Lid of a trolley's 2 kg lithium battery; the user frees and lifts the battery by two latch bolts in it. x runs rearward from the front edge, z up from the joint with the tray (mm).

- Tray rim: 205 long, 125 wide in front, 130 behind. Six 2.9 screws from below, on bosses 5 high, at (13, ±52), (101, ±52), (193, ±56.5).
- A sealed cell cover lies beneath, its roof at z 13.1.
- Bolts: 18 wide, 4 thick, top at z 17.3. Their tips hang down to z 8.3, and pass the front edge by 5 and the rear by 6; travel 4.5 inward.
- Their thumb pieces, 15 long, centre on x 38 and 183 and reach z 39. A finger must get under their lips.
- Bolt springs, Ø4.6, press on the lid at x 92 and 129.
- Rain and hosing; cells may overheat.
- 5,000 a year.

Hot cells below call for a flame-retardant grade, so this is PC-ABS V0, moulded with 2.5 mm walls. The sides lean in to a crown 34 mm high, which sheds rain and draws easily from the mould.

Two wells, 38 mm wide with their floors at z 20, give a finger room round each thumb piece. The rear one runs out at the end. A slot in each floor lets the thumb piece move its 4.5 mm, and the slot's ends are the bolt's stops.

Inside, each spring has a seat between two cheeks that keep it in line. The bolts leave through notches in the end walls. Their sides lean 3.5°, so that the mould's halves shut there and no slide is needed.

Water will come in at the slots. The sealed cover carries it to the rim, where low gaps, 10 mm wide, let it out. Six bosses take the screws.

The part in CadQuery (millimetres):

```python
"""Battery lid. The origin is the trolley's: the lid's front edge lies at x = -271, and its joint with the tray at z = 198."""

import math
import cadquery as cq

DRAFT = 1  # mouldings
RIB_DRAFT = 0.6
SHUT_OFF = 3.5  # on the sides of notches and windows, where a mould's halves shut on each other
RIB_FILLET = 1.2
FINE_FILLET = 0.8
SIDES = (1, -1)  # right, left
SHELL = 2.5
BATTERY_SPAN, BATTERY_HALF_WIDTHS = (-271, -66), (62.5, 65)
BATTERY_JOINT, BATTERY_SHOULDER, BATTERY_TOP, BATTERY_CROWN = 198, 212, 232, 36
BATTERY_SCREWS = [(x, s * y) for x, y in ((-258, 52), (-170, 52), (-78, 56.5)) for s in SIDES]
SCUPPERS = (-215, -125)  # in the lid's rim
FINGER_WELLS, WELL_HALF, WELL_FLOOR = ((-255, -199), (-121, -58)), 19, 218  # the rear one runs out at the end
BOLT_TOP, BOLT_THICK, BOLT_WIDTH, BOLT_TRAVEL = 215.3, 4, 18, 4.5
BATTERY_BOLTS = {"front": (-1, -233, -276), "rear": (1, -88, -60)}  # way that it shoots, thumb piece, tip
BOLT_TAIL = 38
BOLT_SPRING = 16


def outline(x0, x1, front, rear, radius=0):
    """A sketch from x0 to x1, with its half widths at the two ends."""
    sketch = cq.Sketch().polygon([(x0, -front), (x1, -rear), (x1, rear), (x0, front), (x0, -front)])
    return sketch.vertices().fillet(radius) if radius else sketch


def oblong(x0, x1, half, radius=0):
    return outline(x0, x1, half, half, radius)


def slope(angle):
    return math.tan(math.radians(angle))


def lofted(*levels):
    """The solid through outlines (z, sketch)."""
    sketches = [sketch.moved(cq.Location(cq.Vector(0, 0, z))) for z, sketch in levels]
    return cq.Workplane().placeSketch(*sketches).loft(ruled=True)


def prism(ends, half, z0, z1, draft=DRAFT, radius=0):
    """It has its size at z0 and narrows toward z1."""
    x0, x1 = sorted(ends)
    by = abs(z1 - z0) * slope(draft)
    return lofted((z0, oblong(x0, x1, half, radius)), (z1, oblong(x0 + by, x1 - by, half - by, radius and radius - by)))


def pegs(places, d, z0, z1, draft=DRAFT):
    high = z1 - z0
    cone = cq.Solid.makeCone(d / 2, d / 2 - high * slope(draft), high)
    return cq.Workplane(origin=(0, 0, z0)).pushPoints(places).eachpoint(lambda at: cone.moved(at), True)


def battery_rim(by=0):
    (x0, x1), (front, rear) = BATTERY_SPAN, BATTERY_HALF_WIDTHS
    lean = (rear - front) / (x1 - x0)
    drop = by * math.hypot(1, lean)
    return outline(x0 + by, x1 - by, front + lean * by - drop, rear - lean * by - drop)


def battery_skin(wall=0):
    x0, x1 = BATTERY_SPAN
    crown = oblong(x0 + 0.7 + wall, x1 - 0.7 - wall, BATTERY_CROWN - 0.33 * wall)
    return lofted((BATTERY_JOINT, battery_rim(wall)), (BATTERY_SHOULDER - 0.5 * wall, battery_rim(wall + 0.3)), (BATTERY_TOP - wall, crown))


def finger_wells(wall=0):
    return [lofted((WELL_FLOOR - wall, oblong(x0 + a - wall, x1 - b + wall, WELL_HALF - 5 + wall, 2 + wall)),
                   (BATTERY_TOP + 0.5, oblong(x0 - 1.2 * wall, x1 + 1.2 * wall, WELL_HALF + wall, 4 + wall)))
            for (x0, x1), (a, b) in zip(FINGER_WELLS, ((1, 12), (12, 1)))]


def is_room_corner(edge):
    """The room's sharp outward edges: at its ends, along its shoulders and round the wells' mouths."""
    x, y, z = edge.Center().toTuple()
    if abs(z - (BATTERY_SHOULDER - 0.5 * SHELL)) < 0.01:
        return abs(y) > BATTERY_CROWN
    at_end = x < BATTERY_SPAN[0] + 4 or x > BATTERY_SPAN[1] - 4
    at_mouth = abs(z - (BATTERY_TOP - SHELL)) < 0.01 and abs(y) < 30
    return z > BATTERY_JOINT + 0.01 and (at_end or at_mouth)


def is_boss_foot(edge):
    center = edge.Center()
    near = any(math.dist((center.x, center.y), at) < 0.75 * 7 for at in BATTERY_SCREWS)
    return near and edge.geomType() not in ("LINE", "CIRCLE")


def bolt_spring_seat(end):
    way, thumb, _ = BATTERY_BOLTS[end]
    return thumb - way * (BOLT_TAIL + BOLT_SPRING)


def spring_ribs(end):
    """A seat and two cheeks for a spring, on a patch of the roof, with fillets at their roots and crossings."""
    way = BATTERY_BOLTS[end][0]
    seat, reach = bolt_spring_seat(end), BOLT_SPRING - BOLT_TRAVEL - 1
    under, floor = BOLT_TOP - BOLT_THICK, BATTERY_TOP - SHELL
    ribs = prism((seat - way * 1.8, seat + way * reach), 4.2, under, BATTERY_TOP, -RIB_DRAFT)
    ribs = ribs.cut(prism((seat, seat + way * (reach + 5)), 2.8, under, BATTERY_TOP, RIB_DRAFT))
    box = ribs.val().BoundingBox()
    patch = (
        cq.Workplane(origin=((box.xmin + box.xmax) / 2, 0, floor))
        .rect(box.xlen + 4 * FINE_FILLET, box.ylen + 4 * FINE_FILLET)
        .extrude(6)
        .union(ribs)
    )
    roots = cq.selectors.BoxSelector((box.xmin - 0.1, box.ymin - 0.1, floor - 0.1), (box.xmax + 0.1, box.ymax + 0.1, floor + 0.1))
    crossings = cq.selectors.BoxSelector((seat - 1, -3.5, under + 1), (seat + 1, 3.5, floor - 1))
    return patch.edges(roots + crossings).fillet(FINE_FILLET)


def make_battery_lid():
    half = BOLT_WIDTH / 2 + 0.3
    lid = battery_skin()
    for well in finger_wells():
        lid = lid.cut(well.faces("<Z").edges().fillet(RIB_FILLET))

    room = battery_skin(SHELL)
    for well in finger_wells(SHELL):
        room = room.cut(well)
    room = room.edges().filter(is_room_corner).fillet(RIB_FILLET)
    room = room.cut(pegs(BATTERY_SCREWS, 7, BATTERY_JOINT + 5, BATTERY_TOP, -DRAFT))
    for end in BATTERY_BOLTS:
        room = room.cut(spring_ribs(end))

    lid = lid.cut(room)
    lid = lid.edges().filter(is_boss_foot).fillet(FINE_FILLET)
    lid = lid.cut(pegs(BATTERY_SCREWS, 2.5, BATTERY_JOINT + 5, BATTERY_JOINT + 16, RIB_DRAFT))

    for way, thumb, tip in BATTERY_BOLTS.values():
        lid = lid.cut(prism((thumb + way * 7.5, thumb - way * (7.5 + BOLT_TRAVEL)), half, BOLT_TOP, BATTERY_TOP, -DRAFT, 0.3))
        lid = lid.cut(prism((tip, tip - way * 10), half, BOLT_TOP + 0.2, BATTERY_JOINT, -SHUT_OFF))
    _, thumb, tip = BATTERY_BOLTS["rear"]
    lid = lid.cut(prism((thumb, tip), half - 2.5, BOLT_TOP, BATTERY_TOP, -DRAFT))  # the rear bolt lies open between two lips
    for x in SCUPPERS:
        lid = lid.cut(prism((x - 5, x + 5), 70, BATTERY_JOINT, BATTERY_JOINT + 2, 5))
    return lid


result = make_battery_lid()
```
